A laboratory pouring spout ends in a nozzle with two openings, one for liquid and one for air. This cap shuts both with one push. It is needed 3,000 times a year.

Nozzle, in mm from its shoulder:
- 16.1 across from 1.5 to 4, widening to 16.5 at 7
- from there a cone narrowing by 6% on diameter, ending at 12, where the air opening lies
- an off-centre beak from 12 to 22, reaching 7.75 from the axis

Other needs:
- A strap's eye, 1 thick with a 7.3 bore, snaps on to the closed end by hand and turns there. Its underside lies at 31.2.
- It must open with no more than 20 N, in wet gloves.
- Vapour may lift it off its seat, but must not throw it off.
- It must go on sealing as the material settles.
- It meets strong acids, solvents and bleach.

The inside is wetted, so the cap is PTFE, turned from rod.

Its bore tapers at 6% to match the nozzle and presses on the cone by 0.08 on the diameter. PTFE creeps, so the mouth stops 3 short of the shoulder. The cap can move 2 further up, which takes up 0.12.

A catch of 16.35 in the mouth lies free over the 16.1 neck and must stretch by 0.15 to pass the 16.5 cone. It should hold a cap that vapour has lifted. The pull is estimated at 14 N, or 17 N with the highest friction, which keeps within the 20 N. A catch of 16.3 would have to stretch by 0.2, and its pull of 18 N would reach 23 N with the highest friction, 3 N too much. Over the 214 mm² inside the 16.5 cone, 14 N holds a lifted cap against about 0.6 bar; a closed bottle of acetone gains about 0.4 bar from 20 to 40 °C.

Beyond the taper the bore is 16, which clears the beak by 0.25 at the side, and its 26 depth leaves 7 past the tip. Three beads stand 1 proud for a wet glove. The eye snaps over a chamfered 8 stud and turns on a 7.2 neck, 1.4 long.

The model, in OpenSCAD:

```openscad
// Tip cap. Z = 0 is its mouth, 3 past the nozzle's shoulder; the closed end points up.
// LEG, CONE_Z and CAP_Z count from the elbow behind the nozzle, with the shoulder at 18.

$fn = 96;

EDGE = 0.5;
LEG = 18;
NOZZLE_L = 4;
RAMP_L = 3;  // the cap's catch climbs it to come off
CONE_D = 16.5;
TAPER = 0.06;
CAP_D = 20;
CAP_L = 28;
CAP_GAP = 3;  // to the shoulder: the cap can go 2 further up the cone as the PTFE settles
CAP_BORE = 16;
CAP_DEPTH = 26;
SEAL_PRESS = 0.08;
CATCH_D = 16.35;  // snaps over the cone and lies unstrained behind it; holds a cap that vapour has lifted
CATCH_L = 1;
BEADS = 3;
BEAD_PITCH = 9;
BEAD_D = 22;
BEAD_R = 0.7;
BEAD_ROOT = 0.3;
STUD_D = 8;
STUD_H = 4;
STUD_CHAMFER = 1.2;
NECK_D = 7.2;
NECK_H = 1.4;
CONE_Z = LEG + NOZZLE_L + RAMP_L;
CAP_Z = LEG + CAP_GAP;
BEAD_Z = [for (k = [0 : BEADS - 1]) CAP_L / 2 + (k - (BEADS - 1) / 2) * BEAD_PITCH];

// Radius and depth, from the mouth over the catch and the taper to the floor.
function cap_bore_outline() =
    let (mouth_d = CONE_D - SEAL_PRESS + TAPER * (CONE_Z - CAP_Z))
    [
        [CATCH_D / 2 + EDGE, 0],
        [CATCH_D / 2, EDGE],
        [CATCH_D / 2, CATCH_L],
        [(mouth_d - TAPER * 2 * CATCH_L) / 2, 2 * CATCH_L],
        [CAP_BORE / 2, (mouth_d - CAP_BORE) / TAPER],
        [CAP_BORE / 2, CAP_DEPTH]
    ];

function reversed(list) = [for (i = [len(list) - 1 : -1 : 0]) list[i]];

// Half section of a grip bead, with filleted roots on the cap's wall.
module bead() {
    x = BEAD_D / 2 - BEAD_R;
    root_x = CAP_D / 2 + BEAD_ROOT;
    root_y = sqrt(pow(BEAD_R + BEAD_ROOT, 2) - pow(root_x - x, 2));

    translate([x, 0])
        circle(BEAD_R);
    difference() {
        translate([CAP_D / 2 - BEAD_ROOT, -root_y])
            square([2 * BEAD_ROOT, 2 * root_y]);
        for (side = [-1, 1])
            translate([root_x, side * root_y])
                circle(BEAD_ROOT);
    }
}

module section() {
    polygon(concat(
        [[0, CAP_DEPTH]],
        reversed(cap_bore_outline()),
        [
            [CAP_D / 2 - EDGE, 0],
            [CAP_D / 2, EDGE],
            [CAP_D / 2, CAP_L - EDGE],
            [CAP_D / 2 - EDGE, CAP_L],
            [NECK_D / 2, CAP_L],
            [NECK_D / 2, CAP_L + NECK_H],
            [STUD_D / 2, CAP_L + NECK_H],
            [STUD_D / 2, CAP_L + STUD_H - STUD_CHAMFER],
            [STUD_D / 2 - STUD_CHAMFER, CAP_L + STUD_H],
            [0, CAP_L + STUD_H]
        ]
    ));
    for (z = BEAD_Z)
        translate([0, z])
            bead();
}

module cap() {
    rotate_extrude()
        section();
}

cap();
```
